- Six of these in a row slow a turbine down to turn a timing cam, at roughly 950 to 1.
- They sit by turns on two fixed 6 mm steel shafts, 29 mm apart, and run free. Each starts 6.5 mm further along than the one before.
- Datum: the face where a gear starts. The gear before it drives it from 0 to 5 mm, and it drives the next from 6.5 to 11.5 mm. On the same shaft the next gear starts at 13 mm.
- A 14-tooth pinion, module 1, 25 degrees, drives the first.
- The last one plugs into the cam's toothed socket, cut for that same pinion.
- Cam torque: 0.5 N m, or 0.7 N m if the steering jams.
- First gear about 150 rpm, last about 0.5. Wet, gritty, no grease.
- 120,000 a year.

If all six gears are alike, one tool makes 120,000 a year and nobody can mix them up. The given pinion has 14 teeth, and 29 mm at module 1 leaves 44 for the wheel. Six steps of 44 to 14 give 964 to 1.

The wheel is 5 mm wide and the pinion runs on to 12.8 mm, which leaves 0.2 mm to the next gear on the shaft. Wheels on the two shafts pass each other with 1.5 mm between.

The last mesh is the hardest: 0.7 N m / 22 mm = 32 N on a pinion tooth. Over 5 mm of width, with a form factor of 0.3, that is about 21 MPa. Acetal carries it, and runs wet on steel with a 6.25 mm bore.

The wheel is cored from its face to a 2.2 mm web, with 2.4 mm under the tooth roots and 2.2 to 2.6 mm round the bore. It fills from the pinion's end, near the middle, so it stays round.

CAD program (build123d, mm):

```python
"""Reduction gear."""

from math import acos, cos, degrees, pi, radians, sin, tan
from build123d import *

PLAY = 0.25
ROD_D = 6
PRESSURE_ANGLE = radians(25)
STEER_M = 1
SMALL_TEETH = 14
LARGE_TEETH = 44
LARGE_W = 5
STACK_PITCH = 6.5


def outline(points, plane=Plane.XY):
    """A closed wire. A corner is (u, v); a list of one point is the middle of an arc, a longer list lies on a smooth curve."""
    edges, last, via = [], points[0], []
    for point in [*points[1:], points[0]]:
        if isinstance(point, list):
            via = point
            continue
        run = [plane.from_local_coords((*p, 0)) for p in (last, *via, point)]
        edges.append(Edge.make_line(*run) if not via else Edge.make_three_point_arc(*run) if len(via) == 1 else Edge.make_spline(run))
        last, via = point, []
    return Wire(edges)


def turned(points):
    """An outline of (r, z), revolved about z."""
    return Solid.revolve(Face(outline(points, Plane.XZ)), 360, Axis.Z)


def bore(r, z0, z1, lead=0.4):
    """A bore along z with a lead-in of this length at each end."""
    mouth = r + min(lead, 0.4)
    return turned([(0, z0), (mouth, z0), (r, z0 + lead), (r, z1 - lead), (mouth, z1), (0, z1)])


def polar(r, angle):
    return r * cos(radians(angle)), r * sin(radians(angle))


def tooth_wire(module, teeth, z=0, thin=0.1, turn=0, grow=0, tip=1, root=1.25):
    """Involute teeth, each thinned by so many modules for backlash. The first lies on x, or turn pitches further; grow adds stock for draft."""
    pitch = module * teeth / 2
    base, low, high = pitch * cos(PRESSURE_ANGLE), pitch - root * module + grow, pitch + tip * module + grow

    def half(r):
        angle = acos(min(base / r, 1))
        return degrees((pi / 2 - thin) / teeth + tan(PRESSURE_ANGLE) - PRESSURE_ANGLE - tan(angle) + angle + grow * (1 + sin(angle)) / (r * cos(angle)))

    radii = [low + (high - low) * k / 4 for k in range(5)] if teeth < 20 else [low, pitch, high]
    points = []
    for k in range(teeth):
        middle = 360 * (k + turn) / teeth
        for flank in ([polar(r, middle - half(r)) for r in radii], [polar(r, middle + half(r)) for r in radii[::-1]]):
            points += [flank[0], flank[1:-1], flank[-1]]
    return outline(points, Plane.XY.offset(z))


def toothed(module, teeth, z0, z1, **form):
    return Solid.extrude(Face(tooth_wire(module, teeth, z0, **form)), (0, 0, z1 - z0))


BORE = (ROD_D + PLAY) / 2
REDUCTION_L = 2 * STACK_PITCH - 0.2

rim = STEER_M * (LARGE_TEETH / 2 - 1.25) - 2.4
with BuildPart() as gear:
    add(toothed(STEER_M, LARGE_TEETH, 0, LARGE_W, turn=0.5))
    add(toothed(STEER_M, SMALL_TEETH, LARGE_W, REDUCTION_L))
    add(turned([(BORE + 2.2, 0), (rim, 0), (rim - 0.1, LARGE_W - 2.2), (BORE + 2.3, LARGE_W - 2.2)]), mode=Mode.SUBTRACT)
    add(bore(BORE, 0, REDUCTION_L), mode=Mode.SUBTRACT)

result = gear.part
```
